A busway plug-in unit is led over its duct, 216 mm wide, by a plate on each side, which the fitter then screws to the duct; that makes 6,000 plates a year, for dry rooms. Measured from the unit's back towards the duct and outward from its centreline, each plate stands on a saddle lip whose face is at 1.52 mm and is flat from 92 to 117 mm, passes the duct's side at 108 mm, and takes an M4 screw 108 mm from the back. Beside one plate, two M4 screws with 8 mm heads, 20 mm from the back and 12 mm either side of the plate's middle, must be reached from outside. Each plate carries half of the unit's 150 N along its length. The hook stick pulls 130 N the same way on an eye 161 mm from the centreline, beyond one plate, so the plate on that side carries 75 + 130 x (161 + 110) / 220 = 235 N.

An L of S235 steel, laser cut and bent once, does the guiding and gives a foot for welding to the saddle's lip. The inner face stands 108.7 mm from the centreline, which leaves 0.7 mm a side: enough to slide over the duct, yet close enough to line the unit up.

The plate reaches 114 mm, 6 mm past the centre of its 4.5 mm screw hole. It is 71 mm wide and 2.28 mm thick. The 235 N pull tries to peel the foot off the lip on a lever of about 10 mm, so the foot sees 235 x 10 / (71 x 2.28^2 / 6) = 38 MPa.

Two 18 mm holes let the 8 mm screw heads and a driver through, with 1 mm to spare at the tightest side. Only one side of the unit needs them, but the holes are symmetrical and both plates carry them, so one part serves left and right. The leading corners are rounded to 4 mm.

The model, in FreeCAD:

```python
"""Guide plate.

x = 0 is the unit's back, and the duct lies toward -x. y = 0 is the plate's middle.
z = 0 is the plate's outer face, 111 mm from the unit's centreline, and +z points outward.
"""

import math

import FreeCAD as App
import Part
from FreeCAD import Vector

SHEET = 1.52
MEDIUM = 2.28
BAR = 4.76
CLEAR = {4: 4.5, 5: 5.5}
GUIDE_REACH = 114
GUIDE_WIDTH = 71
ACCESS_PITCH = 24


def piercing(places, d):
    """Cylinders that cut the holes through the plate."""
    return [Part.makeCylinder(d / 2, 2 * BAR, Vector(x, y, -BAR)) for x, y in places]


def point(x, z):
    return Vector(x, -GUIDE_WIDTH / 2, z)


# Strip bent down at its end, one thickness inside the bend
inner = MEDIUM
outer = 2 * MEDIUM
bend_x = -SHEET - outer
bend_z = -outer
diagonal = math.sqrt(0.5)

p1 = point(-GUIDE_REACH, 0)
p2 = point(bend_x, 0)
p3 = point(-SHEET, bend_z)
p4 = point(-SHEET, -18)
p5 = point(-SHEET - MEDIUM, -18)
p6 = point(-SHEET - MEDIUM, bend_z)
p7 = point(bend_x, -MEDIUM)
p8 = point(-GUIDE_REACH, -MEDIUM)
outer_mid = point(bend_x + outer * diagonal, bend_z + outer * diagonal)
inner_mid = point(bend_x + inner * diagonal, bend_z + inner * diagonal)

section = Part.Wire([
    Part.LineSegment(p1, p2).toShape(),
    Part.Arc(p2, outer_mid, p3).toShape(),
    Part.LineSegment(p3, p4).toShape(),
    Part.LineSegment(p4, p5).toShape(),
    Part.LineSegment(p5, p6).toShape(),
    Part.Arc(p6, inner_mid, p7).toShape(),
    Part.LineSegment(p7, p8).toShape(),
    Part.LineSegment(p8, p1).toShape(),
])
guide = Part.Face(section).extrude(Vector(0, GUIDE_WIDTH, 0))

corners = [
    e for e in guide.Edges
    if abs(e.CenterOfMass.x + GUIDE_REACH) < 1e-4 and abs(e.Length - MEDIUM) < 1e-4
]
guide = guide.makeFillet(4, corners)

access = piercing([(-24, side * ACCESS_PITCH / 2) for side in (1, -1)], 18)
guide = guide.cut(access + piercing([(6 - GUIDE_REACH, 0)], CLEAR[4]))

result = guide
Part.show(result)
```
